- What it is for: closes the open inner side of a toy robot's hollow ABS thigh after the wires are laid in, and forms the inner half of the knee bearing.
- Datum: hip axis; sideways distances from the robot's middle plane.
- Thigh: opening about 20 mm wide at the hip and 12 mm at the knee, edge at 28.9 mm. Inside, two bosses end at 30.2 mm with 2 mm holes, 15 mm below and 1 mm ahead of the datum, and 39 mm below and 4 mm behind.
- A turning hub of 9 mm, part of the thigh, comes through at the hip.
- Wires enter beside this hub, centred 7.6 mm above it.
- Knee: 77 mm below and 11 mm behind. The shin's bearing socket is 6.6 mm across, from 28.7 in to 22.4 mm.
- Load on this half of the knee bearing: up to 40 N across the axis.
- Volume: 100,000 a year.

A plain lid would do for the wires, but the knee's load has to get from the lid into the thigh. So the 1.3 mm plate carries a rim, about 1 mm wide and 2.6 mm high, that lies against the thigh's wall and is cemented to it. The rim runs round the lower part only and stops above mid-length, which leaves the hip end free for hub and wires.

ABS matches the thigh and cements well to it. Two pegs of 1.95 mm place the liner while the cement sets.

The knee journal is 6.4 mm across and reaches 6 mm into the shin's socket, with 0.2 mm of play. It is hollow from behind, so its wall cools evenly. With 40 N at mid-length, bending is 40 × 3.2 / 24 = 5.3 MPa. A thicker disc round its root stiffens the plate.

At the hip there is a 9.2 mm hole for the hub, and a 6 mm wide slot for the wires, which runs from this hole out through the upper edge. The upper edge, above the hip, is cut flat, so the injection mark there stays clear of the thigh's wall.

CAD program (CadQuery, mm):

```python
"""Left thigh liner. X runs to the rear, Y up and Z outward from the robot's middle plane; the hip axis is at X 14, Y 175."""

import math
import cadquery as cq


def toward(start, length, angle):
    return start[0] + length * math.cos(math.radians(angle)), start[1] + length * math.sin(math.radians(angle))


def laid(origin, angle, points):
    """Points given along and across a line that leaves origin at angle."""
    return [(*toward(toward(origin, p[0], angle), p[1], angle + 90), p[2]) for p in points]


def rect(x0, x1, y0, y1, r=0.4):
    return [(x0, y0, r), (x1, y0, r), (x1, y1, r), (x0, y1, r)]


KNEE = (25, 98)
HIP = (14, 175)
DRAFT = 1
RIB_DRAFT = 0.6
PLAY = 0.2  # of moulded journals, which are greased
PEG, CEMENT = 2, 0.05  # the play of what is cemented in
KNEE_BOSS = 10.8
INNER_STUB = (6.4, 22.7)
THIGH_IN = 28.9
THIGH_WALL = 1.4
LINER = 1.3
THIGH = [(3, 186, 10.9), (3.2, 155, 80), (7.8, 128, 1.5), (13, 125.6, 3), (17.6, 118.5, 8), (17.5, 90.5, 7.4), (32.7, 90.5, 7.4), (32.4, 101, 6), (27.8, 110, 8), (27.9, 125, 40), (30.8, 151, 30), (24, 186, 10.4)]
THIGH_PEGS = [(13, 160), (18, 136)]
LINER_RIM, LINER_RIM_H, LINER_RIM_TOP = 1.1, 2.6, 150
LINER_FLAT = 183.6  # the flat upper edge above the hip, which keeps the gate's vestige off the thigh's wall
HUB_D = 9
LEAD_R, LEAD_ANGLE = 7.6, 79  # where the leg's leads pass the hip


def bends(outline):
    """For each corner: the directions in and out, and the angle that it turns by."""
    ways = [(cq.Vector(*b[:2]) - cq.Vector(*a[:2])).normalized() for a, b in zip(outline, outline[1:] + outline[:1])]
    return [(a, b, math.atan2(a.cross(b).z, a.dot(b))) for a, b in zip(ways[-1:] + ways, ways)]


def fitted(outline):
    """The outline with radii that its sides have room for."""
    need = [p[2] * math.tan(abs(turn) / 2) for p, (_, _, turn) in zip(outline, bends(outline))]
    share = [min(1, (math.dist(outline[k - 1][:2], p[:2]) - 0.1) / (need[k - 1] + need[k])) for k, p in enumerate(outline)]
    return [(*p[:2], p[2] * min(a, b)) for p, a, b in zip(outline, share, share[1:] + share[:1])]


def inset(outline, by):
    """The outline moved inward."""
    outline = fitted(outline)
    hand, out = math.copysign(1, sum(turn for _, _, turn in bends(outline))), []
    for p, (a, b, turn) in zip(outline, bends(outline)):
        move = cq.Vector(0, 0, hand).cross((a + b).normalized()) * (by / math.cos(turn / 2))
        out.append((p[0] + move.x, p[1] + move.y, max(p[2] - by * math.copysign(1, turn * hand), min(p[2], 0.3))))
    return out


def contour(outline, z):
    """The outline as lines and arcs at the height z."""
    outline, arcs = fitted(outline), []
    for p, (a, b, turn) in zip(outline, bends(outline)):
        corner, leg = cq.Vector(p[0], p[1]), p[2] * math.tan(abs(turn) / 2)
        middle = corner + (b - a).normalized() * (p[2] * (1 / math.cos(turn / 2) - 1))
        arcs.append((corner - a * leg, middle, corner + b * leg))
    wire = cq.Workplane("XY", origin=(0, 0, z)).moveTo(arcs[0][0].x, arcs[0][0].y)
    for arc, after in zip(arcs, arcs[1:] + arcs[:1]):
        wire = wire.threePointArc(arc[1], arc[2]).lineTo(after[0].x, after[0].y)
    return wire.close()


def pad(outline, z0, z1):
    """A drafted extrusion from z0 to z1."""
    slope = math.tan(math.radians(DRAFT))
    wires = [contour(inset(outline, abs(z - z0) * slope), z).val() for z in (z0, z1)]
    return cq.Workplane(obj=cq.Solid.makeLoft(wires, True))


def turned(profile, at):
    """A solid of revolution about Z from (radius, z) corners."""
    return cq.Workplane("XZ").polyline(profile).close().revolve(360, (0, 0), (0, 1)).translate((*at, 0))


def post(at, d, z0, z1, draft=RIB_DRAFT):
    """A round boss or cored hole, d across at z0 and narrower at z1."""
    tip = d / 2 - abs(z1 - z0) * math.tan(math.radians(draft))
    return turned([(0, z0), (d / 2, z0), (tip, z1), (0, z1)], at)


def peg(at, d, z0, z1, lead):
    """A drafted peg with a lead-in on its tip z1."""
    r, step = d / 2, math.copysign(lead, z1 - z0)
    end = r - (abs(z1 - z0) - lead) * math.tan(math.radians(RIB_DRAFT))
    return turned([(0, z0), (r, z0), (end, z1 - step), (end - lead, z1), (0, z1)], at)


def make_left_thigh_liner():
    """Cemented in over the leads, it closes the thigh to a box, and carries the knee's inner stub, whose load its rim hands to the thigh's wall."""
    face = THIGH_IN + LINER
    rim = face + LINER_RIM_H
    liner = (
        pad(inset(THIGH, THIGH_WALL + CEMENT), THIGH_IN, rim)
        .cut(pad(inset(THIGH, THIGH_WALL + LINER_RIM), rim + 0.1, face), clean=False)
        .cut(pad(rect(0, 35, LINER_RIM_TOP, 190), rim + 0.1, face), clean=False)
    )
    for at in THIGH_PEGS:
        liner = liner.union(peg(at, PEG - CEMENT, face, face + 3.4, 0.3), clean=False)

    hub = cq.Workplane("XY", origin=(*HIP, THIGH_IN)).circle((HUB_D + PLAY) / 2).extrude(LINER)
    leads = contour(laid(HIP, LEAD_ANGLE, rect(3, LEAD_R + 4, -3, 3, 1)), THIGH_IN).extrude(LINER)
    return (
        liner
        .union(post(KNEE, KNEE_BOSS + 0.8, face, face + 0.9, draft=5), clean=False)
        .union(peg(KNEE, INNER_STUB[0], THIGH_IN, INNER_STUB[1], 0.4), clean=False)
        .cut(hub, clean=False)
        .cut(post(KNEE, INNER_STUB[0] - 3, face + 1, INNER_STUB[1] + LINER), clean=False)
        .cut(leads, clean=False)
        .cut(pad(rect(0, 35, LINER_FLAT, 190), face + 0.1, THIGH_IN - 0.1), clean=False)
    )


result = make_left_thigh_liner()
```
